A display insect's wing, 3.6 m long, needs a main member that also passes for its thickest vein. Datum: the point where the hinge shaft meets the wing's plane; x runs toward the tip, y up in that plane.

At the root, a fork in a steel plate holds the member from about (10, 70) onward for 150 mm; the fork is cut to suit. The wing's upper edge is a 10 mm wide, 25 mm deep flat steel tube, whose centre line runs straight from (300, 222) to (2,750, -205). A similar tube forms the lower edge. Clear film lies on the outer faces of both, 12.5 mm from the wing's plane, and is glued to the member too.

A 15 m/s gust square to the film bends the whole wing with 340 N m at the fork's end, and with about 45 N m at x = 2,100. Every kilogram loads the wing's motor. 24 a year, for outdoor use.

The gust bends the wing across its film, so the spar is a flat tube on edge: 40 mm deep, 15 mm wide, with a 1.2 mm wall. The edge tubes help in proportion to their stiffness, which leaves the spar about 71% of the 340 N m. That is 240 N m on 1,150 mm³, or about 210 MPa. Mild steel would come too close to its yield, so it is S355.

From the fork the spar climbs to (800, 122), bends there on a 2,000 mm radius, and then runs right under the upper edge tube, where the two are welded. Such a wide bend can be rolled without crushing the thin wall, and it looks like a vein.

It stops at x = 2,100. Beyond that the two edge tubes carry the remaining 45 N m at about 60 MPa, so more spar would only add weight far from the hinge. It weighs about 2 kg. Its outer edge lies level with the edge tubes, so the film can be glued flat on all three.

The part in CadQuery (millimetres):

```python
"""Wing spar. x and y run from the hinge's datum; z = 0 is the middle of its depth, which lies 7.5 mm from the wing's plane, on the side away from the film."""

import math

import cadquery as cq

WING = [(-172, 264, 32), (300, 222, 4000), (2750, -205, 3000), (3230, -345, 900), (3500, -478, 40), (3130, -595, 900),
        (2650, -610, 2000), (1100, -362, 4000), (380, -270, 700), (0, -95, 500), (-172, 140, 40)]
RIM_WIDE = 10
SPAR_WIDE, SPAR_DEEP, SPAR_WALL, SPAR_CORNER = 15, 40, 1.2, 2
SPAR_ROOT, SPAR_KNEE, SPAR_END, SPAR_BEND = (10, 70), 800, 2100, 2000   # from its knee on it runs under the upper rim
Z = cq.Vector(0, 0, 1)


def bent(root, knee, end, radius):
    """The centre line of a rod or tube through these corners."""
    before, after = (knee - root).normalized(), (end - knee).normalized()
    reach = radius * math.tan(before.getAngle(after) / 2)
    bend_start, bend_end = knee - before * reach, knee + after * reach
    return (
        cq.Workplane("XY")
        .moveTo(root.x, root.y)
        .lineTo(bend_start.x, bend_start.y)
        .tangentArcPoint((bend_end.x, bend_end.y), relative=False)
        .lineTo(end.x, end.y)
        .wire()
        .val()
    )


start = cq.Vector(*WING[1][:2])
way = (cq.Vector(*WING[2][:2]) - start).normalized()
under = start + way.cross(Z) * ((RIM_WIDE + SPAR_WIDE) / 2)
root = cq.Vector(*SPAR_ROOT)
knee, end = (under + way * ((x - under.x) / way.x) for x in (SPAR_KNEE, SPAR_END))

line = bent(root, knee, end, SPAR_BEND)
section = cq.Plane(origin=root, xDir=Z, normal=knee - root)


def bar(deep, wide, corner):
    """A solid bar with rounded corners along the spar's line."""
    return (
        cq.Workplane(section)
        .rect(deep - 2 * corner, wide - 2 * corner)
        .offset2D(corner)
        .sweep(line)
    )


wide = SPAR_WIDE
deep = SPAR_DEEP
wall = SPAR_WALL
corner = SPAR_CORNER

tube = bar(deep, wide, corner).cut(bar(deep - 2 * wall, wide - 2 * wall, corner - wall))

result = tube
```
